Design the lid of a small open-ended box that turns at the foot of a desktop robot arm. It holds the box's two walls upright and parallel. Measure from the turning axis, x forward. The walls are 3 mm thick and 37 mm long, with inner faces at y = ±16.5 mm; each offers a slot of 20.15 x 3.2 mm, centred on x = 0, and will be glued. On the floor below are three screws that a repairer must reach, and lift out, from above: one on the axis with a 4 mm head, and two with 4.8 mm heads, 11.4 mm from the axis at 60° and 240° from x. A motor lies inside and may be taken out first. The walls pass on at most 0.18 N m. Quantity is 2,000 a year.

The lid is a flat laser-cut plate of 3 mm acrylic, the thickness that suits the slots. Its body is 37 x 33 mm, so the edges bear on both walls and keep them parallel, and a 20 mm tab on each side enters the slot and ends flush outside. Chamfers of 0.4 mm lead the tabs in; round reliefs at their roots let the edges seat.

For repairs there are three holes directly over the screws. At 5.6 mm, each passes the largest head, 4.8 mm, as well as the driver. One diameter for all three keeps it simple. They leave 5.8 mm between neighbours and 3.8 mm to the wall edge, so the lid stays stiff. Two of them are clear only once the motor is out, which I accept, as they are for repair alone. Two more holes of 3.8 mm, near the ends, carry nothing.

The model, in CadQuery:

```python
"""Shoulder top."""

import math

import cadquery as cq

SHEET = 3
INSIDE_R = 0.5
HORN_HOLES = [5.1 + 2.1 * k for k in range(5)]
LINK_SCREW_R = HORN_HOLES[3]
BASE_HORN_ANGLE = 60
BOX_L = 37
SHOULDER_INSIDE = 33
TAB_L, TAB_CHAMFER = 20, 0.4
SPARE_D, SPARE_PITCH = 3.8, 28.6  # empty holes at both ends of tops and floors
ACCESS_D = 5.6  # driver holes over the base horn's screws, for repairs; two of the three are clear only with the shoulder servo out
BASE_HORN_SCREWS = [
    (LINK_SCREW_R * math.cos(math.radians(a)), LINK_SCREW_R * math.sin(math.radians(a)))
    for a in (BASE_HORN_ANGLE, BASE_HORN_ANGLE + 180)
]


def tabbed_outline(inside):
    """A box's top or floor: a tab on each side, with lead-ins and relieved roots."""
    x, y = TAB_L / 2, inside / 2
    tip = y + SHEET
    return (
        cq.Workplane("XY")
        .moveTo(BOX_L / 2, 0)
        .lineTo(BOX_L / 2, y)
        .lineTo(x + 2 * INSIDE_R, y)
        .threePointArc((x + INSIDE_R, y - INSIDE_R), (x, y))
        .lineTo(x, tip - TAB_CHAMFER)
        .lineTo(x - TAB_CHAMFER, tip)
        .lineTo(-x + TAB_CHAMFER, tip)
        .lineTo(-x, tip - TAB_CHAMFER)
        .lineTo(-x, y)
        .threePointArc((-x - INSIDE_R, y - INSIDE_R), (-x - 2 * INSIDE_R, y))
        .lineTo(-BOX_L / 2, y)
        .lineTo(-BOX_L / 2, 0)
        .mirrorX()
    )


top = (
    tabbed_outline(SHOULDER_INSIDE)
    .extrude(SHEET)
    .faces(">Z")
    .workplane(origin=(0, 0, SHEET))
    .pushPoints([(-SPARE_PITCH / 2, 0), (SPARE_PITCH / 2, 0)])
    .hole(SPARE_D)
    .faces(">Z")
    .workplane(origin=(0, 0, SHEET))
    .pushPoints([(0, 0), *BASE_HORN_SCREWS])
    .hole(ACCESS_D)
)

result = top
```
